Equipment deck of a folding quadcopter, lying on its four arms. Origin: plate centre, underside; nose towards -y; mm.
- Pivot journals, 6.9 diameter, at (±34.5, ±44). Screw heads seat at z 3.4 over 14 mm disc springs, 1.4 high when fitted, pressing 190 N.
- Press nuts for 3 mm plate, hole 4.2, from above at (±12.5, ±30).
- 6 mm arm-stop spacers below (±15.25, ±40.5), tops at z 1, to be located sideways.
- M3 standoffs above those, and at (±13, -96) and (±11, 92.5).
- Camera plate tabs 2.5 x 6 at (±11.25, -89).
- Boards: 30.5 square M3 at centre; 30.5 M3, 25.5 and 20 M2 around y 68.
- Arm tails sweep the underside across the central pattern.
- Each arm lifts 119 N at its pivot.
- Outdoors. No carbon cutting here. 1,000 yearly.

The press nuts want 3 mm plate. I use carbon-fibre epoxy sheet of 50 GPa and 500 MPa, main fibres from nose to tail, and the 3 mm are sized for it. We cut no carbon here, so the plate is bought ready cut from a carbon shop, with all its holes, seats and countersinks. Phenolic laminate, which our router can cut, has only about 7 GPa and 100 MPa: a plate of it bends some seven times as far under the arms and has a fifth of the strength, so it must not fly. Carbon conducts, so the boards must stand clear of the plate.

With the screw heads at 3.4 mm and the springs 1.4 mm high, the spring seats must lie at 2 mm. They are cut 1 mm deep from the top, 14.4 mm across. Pivot holes are 7.0 mm, so the plate slides over the journals.

The spacers sit in 6.05 mm seats, 1 mm deep, from the underside. The carbon shop must cut these seats and the pivot holes in one set-up, because together they set the angle of each open arm.

The central board holes are countersunk to 7.2 mm below, so no screw head stands in the way of a tail. Camera slots are 2.6 x 6.05 mm with relieved corners, so that square tabs enter fully.

Wide ears surround the pivots, and a narrow nose and tail carry the outer standoffs. Windows take out weight between them.

The part in CadQuery (millimetres):

```python
"""Middle plate."""

import math
import cadquery as cq

BOTTOM_T = 3
ARM_T = 6
MIDDLE_T = 3  # carbon-fibre epoxy sheet of 50 GPa and 500 MPa, main fibres along y, bought ready cut
PIVOT = (34.5, 44)
LOCK = (12.5, 30)
INNER_POST = (15.25, 40.5)
NOSE_POST = (13, -96)  # the posts stand outside the width of the camera bay
TAIL_POST = (11, 92.5)
CORNERS = {"front right": (1, -1), "front left": (-1, -1), "rear left": (-1, 1), "rear right": (1, 1)}
LEAD_IN = 0.3  # chamfer round both faces of arms and plates, which leads the tails into the sandwich, and at the mouth of each fit
M2_CLEAR = 2.2
M3_CLEAR = 3.4
PIVOT_HOLE = 7
STACK = 30.5  # flight controller pattern 30.5 x 30.5, M3
STACK_SINK = 7.2  # sinks an ISO 10642 M3 head below the face that the tails sweep
REAR_DECK_Y = 68
REAR_PATTERNS = ((STACK, M3_CLEAR), (25.5, M2_CLEAR), (20, M2_CLEAR))  # video transmitter patterns 30.5, 25.5 and 20
HEX_WINDOW = 14.5  # across flats
WINDOW_R = 1.5
CAMERA_GAP = 20
CAMERA_T = 2.5
CAMERA_Y = -89  # middle of the tabs
TAB_L = 6
TAB_PLAY = (0.1, 0.05)  # across the sheet, and along the tab
RELIEF_D = 1.4  # dog-bone corners of the slots
CAMERA_X = (CAMERA_GAP + CAMERA_T) / 2
WAIST = 22
EAR = [(WAIST, 17.3, 10), (42, 37, 6), (45.8, 45.7, 3), (37, 54.8, 3), (30, 53, 6)]
MIDDLE_NOSE = [(6.5, -97, 2), (10, -101.5, 2.5), (16.7, -101.5, 4), (16.7, -57.5, 3), (20, -53.5, 3), (20.8, -47.7, 1.5)]
MIDDLE_TAIL = [(20.3, 47.5, 1.5), (20.3, 55.5, 3), (16, 59.5, 2), (16, 77, 2), (19.2, 79.5, 3), (19.2, 86.5, 3), (15, 90.5, 2),
               (15, 96.8, 3), (8, 96.8, 2.5), (6, 93.3, 1.5)]
MIDDLE_WINDOWS = [[(3.5, -87), (10, -80.5), (10, -68), (3.5, -74.5)],
                  [(3.5, -63.5), (10, -56.5), (10, -49), (3.5, -45.5)],
                  [(3.5, 43.5), (13, 49), (3.5, 58)],
                  [(4, 68), (11, 61.5), (11, 74.5)],
                  [(3.5, 76.5), (9.8, 84), (8, 89.7), (3.5, 90.5)]]
DISC_SEAT_D, DISC_SEAT_DEPTH = 14.4, 1
SPACER_D = 6
SPACER_L = 10
SPACER_SEAT_D, SPACER_SEAT_DEPTH = SPACER_D + 0.05, SPACER_L - ARM_T - BOTTOM_T  # in the middle plate
NUT_HOLE = 4.2


def pair(place):
    return [place, (-place[0], place[1])]


def four(place):
    return [(sx * place[0], sy * place[1]) for sx, sy in CORNERS.values()]


def square(side, y=0):
    return [(px, y + py) for px, py in four((side / 2, side / 2))]


def across_x(corners):
    """The same corners on the other side of x = 0, in the order that carries an outline on."""
    return [(-x, y, r) for x, y, r in reversed(corners)]


def across_y(corners):
    return [(x, -y, r) for x, y, r in reversed(corners)]


POSTS = [*four(INNER_POST), *pair(NOSE_POST), *pair(TAIL_POST)]


def outline(corners):
    """A closed wire through corners (x, y, radius)."""
    face = cq.Face.makeFromWires(cq.Wire.makePolygon([cq.Vector(x, y, 0) for x, y, _ in corners], close=True))
    for x, y, radius in corners:
        corner = min(face.Vertices(), key=lambda v: (v.Center() - cq.Vector(x, y, 0)).Length)
        face = face.fillet2D(radius, [corner])
    return face.outerWire()


def windows(table):
    """Each window of the table, right and left."""
    right = [[(x, y, WINDOW_R) for x, y in window] for window in table]
    return [outline(side) for corners in right for side in (corners, across_x(corners))]


def hex_window():
    reach = HEX_WINDOW / 2 / math.cos(math.radians(30))
    return outline([(reach * math.sin(math.radians(a)), reach * math.cos(math.radians(a)), WINDOW_R) for a in range(0, 360, 60)])


def camera_slots():
    """The two slots for the camera plates' tabs, with relieved corners."""
    wide, long = CAMERA_T + TAB_PLAY[0], TAB_L + TAB_PLAY[1]
    return (
        cq.Sketch()
        .push(pair((CAMERA_X, CAMERA_Y)))
        .rect(wide, long)
        .rarray(wide - RELIEF_D * 0.6, long - RELIEF_D * 0.6, 2, 2)
        .circle(RELIEF_D / 2)
        .clean()
    )


right = [*MIDDLE_NOSE, *across_y(EAR), *EAR, *MIDDLE_TAIL]
plate = (
    cq.Workplane("XY")
    .newObject([outline([*right, *across_x(right)]), *windows(MIDDLE_WINDOWS), hex_window()])
    .toPending()
    .extrude(MIDDLE_T)
    .cut(cq.Workplane("XY").placeSketch(camera_slots()).extrude(MIDDLE_T))
)
plate = plate.faces("|Z").edges().chamfer(LEAD_IN)

plate = plate.faces(">Z").workplane(origin=(0, 0, 0)).pushPoints(POSTS).hole(M3_CLEAR)
for side, hole in REAR_PATTERNS:
    plate = plate.pushPoints(square(side, REAR_DECK_Y)).hole(hole)
plate = (
    plate.pushPoints(four(PIVOT))
    .hole(DISC_SEAT_D, DISC_SEAT_DEPTH)
    .pushPoints(four(LOCK))
    .cskHole(NUT_HOLE, NUT_HOLE + 2 * LEAD_IN, 90)
)

plate = (
    plate.faces("<Z")
    .workplane(origin=(0, 0, 0))
    .pushPoints(four(PIVOT))
    .cskHole(PIVOT_HOLE, PIVOT_HOLE + 2 * LEAD_IN, 90)
    .pushPoints(square(STACK))
    .cskHole(M3_CLEAR, STACK_SINK, 90)
    .pushPoints(four(INNER_POST))
    .hole(SPACER_SEAT_D, SPACER_SEAT_DEPTH)
)
plate = (
    plate.faces("<Z")
    .edges("%CIRCLE")
    .filter(lambda e: abs(e.radius() - SPACER_SEAT_D / 2) < 1e-4)
    .chamfer(LEAD_IN)
)

result = plate
```
